The lower shell of a pallet truck's head keeps knocks and dust from the parts behind it; 300 a year. Above 100 mm height a cover laps over it, 600 mm wide outside and 1.5 mm thick, with its front 260 mm ahead of the fork heel, 320 mm wide, and corners running back at 24 degrees. The cover is notched at both rear sides up to 197 mm, from 82 mm ahead of the heel back to its rear face, and the shell must fill these notches. Between them stands the frame's rear wall, 588 mm wide, its faces 2.5 and 12.5 mm ahead of the heel. It seats on M6 bosses 295 mm either side of the centreline, 40 and 135 mm ahead of the heel, 50 mm up. Two M5 screws hold the cover's front through the shell to the frame, 143 mm either side of the centreline, 110 mm up. Through its front come a charging block, 106 x 36 mm, centred 80 mm up, and a receiver window, 7 x 35 mm, 88 mm to the left and 72 mm up. A 10 mm high light strip, from 83 mm up, runs round each corner, from 54 mm along the slanted face to 165 mm ahead of the heel. Behind it a lamp board sits on two M3 standoffs, 53 and 137 mm along that face, 72 mm up. The legs clear the floor by 14 mm.

One folded sheet gives a shell without joints. It is S235, 3 mm thick because it meets the knocks, laser-cut flat and folded four times with an inside radius of 3 mm.

Its outside is 596 mm wide, so the cover slides over the sides with 0.5 mm of play. At the front the two touch. The lower edge is at 14 mm, level with the legs, and the upper edge at 120 mm, a 20 mm lap under the cover. Toward the heel the sides rise as ears to 206 mm and reach 9 mm above the notches. But they end 4.5 mm ahead of the heel, where the cover's rear folds begin, so they don't fill the last strip of each notch, as they must. The frame's rear wall stands behind only 2 mm of this strip, with a gap of 1 mm to the ear. Up to 196 mm, 1 mm below the notches' upper edge, the sides must run on to the heel; above that they must end where they do now, clear of the folds.

The block's opening has 0.5 mm round it. The slots for the light strips, 10.3 mm high, run through the folds and are cut with the rest. Four 7 mm holes take the M6 screws, two 6 mm holes let the cover's M5 screws through, and four 4.2 mm holes take clinched standoffs for the lamp boards.

The part in build123d (millimetres):

```python
"""Skirt."""

import math
from build123d import *

BELLY = 14
HEAD_W, HEAD_L, HEAD_TOP, FRONT_W = 600, 260, 260, 320
CORNER_ANGLE = 24
COVER_T = 1.5
COVER_R = 3
COVER_FRONT_SCREWS = [(side * 143, 110) for side in (1, -1)]
SKIRT_T, SKIRT_R, SKIRT_INSET, SKIRT_TOP = 3, 3, 2, 120
SKIRT_EAR_Y, SKIRT_EAR_TOP = -92, 206
SKIRT_SCREWS_Y = (-40, -135)
SKIRT_SCREW_Z = 50
LENS_START = 54
LENS_END_Y = -165
LENS_Z = 83
LENS_H = 10
LENS_T = 6
LAMP_AT = 95
LAMP_Z = 82
LAMP_HOLES = [(-42, -10), (42, -10)]
CHARGE_Z = 80
BLOCK_NOSE = (106, 36)
BLOCK_R = 4
DOCK_X = 88
DOCK_Z = 72
DOCK_SLOT = (8, 36)
CLEAR = {3: 3.4, 4: 4.5, 5: 5.5, 6: 6.6, 8: 9}
DOWN = (Align.CENTER, Align.CENTER, Align.MAX)
CUT = Mode.SUBTRACT


def facing(at, way, x=None):
    """A place whose z points that way."""
    return Plane(origin=at, z_dir=way, x_dir=x or ((0, 1, 0) if way[0] and not way[1] else (1, 0, 0))).location


def outline(inset, front_inset=None):
    """The left half of the head's plan, so far inside the cover's face: the front corner, then the side corner."""
    a = math.radians(CORNER_ANGLE)
    x, y = FRONT_W / 2 - inset * math.sin(a), -HEAD_L + inset * math.cos(a)
    front, side = -HEAD_L + (inset if front_inset is None else front_inset), HEAD_W / 2 - inset
    return (x + (front - y) / math.tan(a), front), (side, y + (side - x) * math.tan(a))


def on_corner(along, inset, z, side=1):
    """A point behind the slanted corner face, and the way that this face looks."""
    a = math.radians(CORNER_ANGLE)
    return (side * (FRONT_W / 2 + along * math.cos(a) - inset * math.sin(a)), -HEAD_L + along * math.sin(a) + inset * math.cos(a), z), (side * math.sin(a), -math.cos(a), 0)


def lamp_place(side, inset):
    at, way = on_corner(LAMP_AT, inset, LAMP_Z, side)
    return facing(at, way, (-way[1], way[0], 0))


def both_sides(half):
    return [(-x, y) for x, y in reversed(half)] + list(half)


def strip(points, t, r):
    """The section of a bent sheet: the points run along one face, and the metal lies to their left."""
    ways = [(Vector(b) - Vector(a)).normalized() for a, b in zip(points, points[1:])]
    lefts = [Vector(-w.Y, w.X) for w in ways]
    other = [Vector(p) + (a + b) * (t / (1 + a.dot(b))) for p, a, b in zip(points, lefts[:1] + lefts, lefts + lefts[-1:])]
    with BuildSketch() as section:
        Polygon(*points, *[(p.X, p.Y) for p in reversed(other)], align=None)
        for k in range(1, len(points) - 1):
            outside, inside = (points[k], other[k])[:: 1 if ways[k - 1].cross(ways[k]).Z > 0 else -1]
            fillet(section.vertices().sort_by_distance(Vector(outside))[0], r + t)
            fillet(section.vertices().sort_by_distance(Vector(inside))[0], r)
    return section.sketch


def holes(points, d, mode=CUT):
    with Locations(*points):
        Circle(d / 2, mode=mode)


def lens_line(inset, more):
    """The corner light runs along the slanted face and round onto the side."""
    corner = outline(inset)[1]
    return [on_corner(LENS_START - more, inset, 0)[0][:2], corner, (corner[0], LENS_END_Y + more)]


front, corner = outline(SKIRT_INSET, COVER_T)
with BuildPart() as skirt:
    plan = strip(both_sides([front, corner, (corner[0], -COVER_T - COVER_R)]), SKIRT_T, SKIRT_R)
    extrude(Plane.XY.offset(BELLY) * plan, amount=SKIRT_EAR_TOP - BELLY)
    with Locations((0, SKIRT_EAR_Y, SKIRT_TOP)):  # the ears that stay show in the cover's notches
        Box(HEAD_W, HEAD_L, HEAD_TOP, align=(Align.CENTER, Align.MAX, Align.MIN), mode=CUT)
    slot = Plane.XY.offset(LENS_Z) * strip(lens_line(0, 0.3), 2 * LENS_T, 1)
    for place in (Location(), Location((0, 0, 2 * LENS_Z + LENS_H + 0.3), (0, 180, 0))):
        extrude(place * slot, amount=LENS_H + 0.3, mode=CUT)
    with BuildSketch(Plane.XZ.offset(-front[1])):
        with Locations((0, CHARGE_Z)):
            RectangleRounded(BLOCK_NOSE[0] + 1, BLOCK_NOSE[1] + 1, BLOCK_R)
        with Locations((DOCK_X, DOCK_Z)):
            RectangleRounded(*DOCK_SLOT, 2)
        holes(COVER_FRONT_SCREWS, CLEAR[5] + 0.5, Mode.ADD)
    extrude(amount=-SKIRT_T, mode=CUT)
    with BuildSketch(Plane.YZ):
        holes([(y, SKIRT_SCREW_Z) for y in SKIRT_SCREWS_Y], CLEAR[6] + 0.4, Mode.ADD)
    extrude(amount=HEAD_W, both=True, mode=CUT)
    with Locations(*[lamp_place(side, SKIRT_INSET) * Pos(*at) for side in (1, -1) for at in LAMP_HOLES]):
        Cylinder(2.1, SKIRT_T, align=DOWN, mode=CUT)  # for clinch standoffs M3

result = skirt.part
```
